- Brings a belt drive through a robot's wrist joint to a mitre gear. Datum: wrist centre, z outward along the bend axis.
- Mitre gear: 5 mm bore, back face at z 16, one M3 set screw at z 13. A 0.5 mm shim lies behind it.
- Inner bearing: 5 x 13 x 4 mm, z 16.5 to 20.5.
- Outer bearing: 5 x 16 x 5 mm, z 29.5 to 34.5.
- Pulley: 5 mm bore with a 2 mm keyway, 7 mm wide, centred at z 38.9.
- A second gear meshes at right angles, so keep clear of the space within 6 mm of the wrist centre.
- 6,000 rpm, both ways; 0.34 N m at peak, 100 N of belt load.
- One per robot, 1,000 robots a year.

The mitre gear needs a fixed depth of mesh, so the shaft must hold its two bearings apart and give the gear a firm back. A 7 mm collar between z 20.5 and 29.5 does the first. The inner bearing's ring, through the shim, does the second.

I turn it from C45 in a collet and grind the seats. Both bearing seats are 5.003 mm for a light grip. The ends are 4.98 mm, so gear and pulley slide on. The shaft starts at z 6.5, clear of the other gear, and ends flush with the pulley at 42.4.

A flat 0.5 mm deep under the gear takes the set screw. The pulley has a 2 mm keyway, 1.2 mm deep and open at the end. The belt pulls 6.9 mm outside the bearing's middle: 690 / 12.3 = 56 MPa at 100 N. The shaft is blackened.

CAD program (CadQuery, mm):

```python
"""Cross shaft."""

import cadquery as cq

SLIP = 0.04
K5 = 0.003
KEY_SIDE, KEY_DEPTH = 2, 1.2  # DIN 6885: side, depth in the shaft
MOTOR_PULLEY = 9.9  # flange face to the belt's middle
BELT_WIDTH = 6
FLAT = 0.5  # depth of a shaft's flat
KEY_LENGTH = 6
MITRE_BACK = 16
MITRE_SHIM = 0.5
SHAFT_BEARING = (5, 13, 4)
PULLEY_BEARING = (5, 16, 5)
CHANNEL = 35
WRIST_SEAT = 29
WRIST_BELT_Y = WRIST_SEAT + MOTOR_PULLEY
EDGE = 0.3

SPINDLE = SHAFT_BEARING[0]
JOURNAL = SPINDLE + K5
WHEEL_SEAT = SPINDLE - SLIP / 2
COLLAR = 7
CROSS_START = 6.5
CROSS_IN = MITRE_BACK + MITRE_SHIM
CROSS_END = WRIST_BELT_Y + BELT_WIDTH / 2 + 0.5
CROSS_NOSE = CHANNEL - 0.5  # outer face of the larger bearing, close to the belt
CROSS_BEARINGS = (CROSS_IN, CROSS_NOSE - PULLEY_BEARING[2])
COLLAR_START = CROSS_IN + SHAFT_BEARING[2]

# half section, with a chamfer on each outside corner
section = [
    (0, CROSS_START),
    (WHEEL_SEAT / 2 - EDGE, CROSS_START),
    (WHEEL_SEAT / 2, CROSS_START + EDGE),
    (WHEEL_SEAT / 2, CROSS_IN),
    (JOURNAL / 2, CROSS_IN),
    (JOURNAL / 2, COLLAR_START),
    (COLLAR / 2 - EDGE, COLLAR_START),
    (COLLAR / 2, COLLAR_START + EDGE),
    (COLLAR / 2, CROSS_BEARINGS[1] - EDGE),
    (COLLAR / 2 - EDGE, CROSS_BEARINGS[1]),
    (JOURNAL / 2, CROSS_BEARINGS[1]),
    (JOURNAL / 2, CROSS_NOSE),
    (WHEEL_SEAT / 2, CROSS_NOSE),
    (WHEEL_SEAT / 2, CROSS_END - EDGE),
    (WHEEL_SEAT / 2 - EDGE, CROSS_END),
    (0, CROSS_END),
]
shaft = cq.Workplane("XZ").polyline(section).close().revolve(360, (0, 0), (0, 1))

flat = cq.Workplane("XY", origin=(SPINDLE / 2 - FLAT, 0, CROSS_START)).box(
    FLAT + 0.2, SPINDLE, MITRE_BACK - CROSS_START, centered=(False, True, False)
)

# keyway under the pulley: round inner end, open at the shaft's end
key_start = WRIST_BELT_Y - (KEY_LENGTH - KEY_SIDE) / 2
keyway = (
    cq.Workplane("YZ", origin=(SPINDLE / 2 - KEY_DEPTH, 0, (key_start + CROSS_END) / 2))
    .slot2D(CROSS_END - key_start + KEY_SIDE, KEY_SIDE, 90)
    .extrude(KEY_DEPTH)
)

result = shaft.cut(flat).cut(keyway)
```
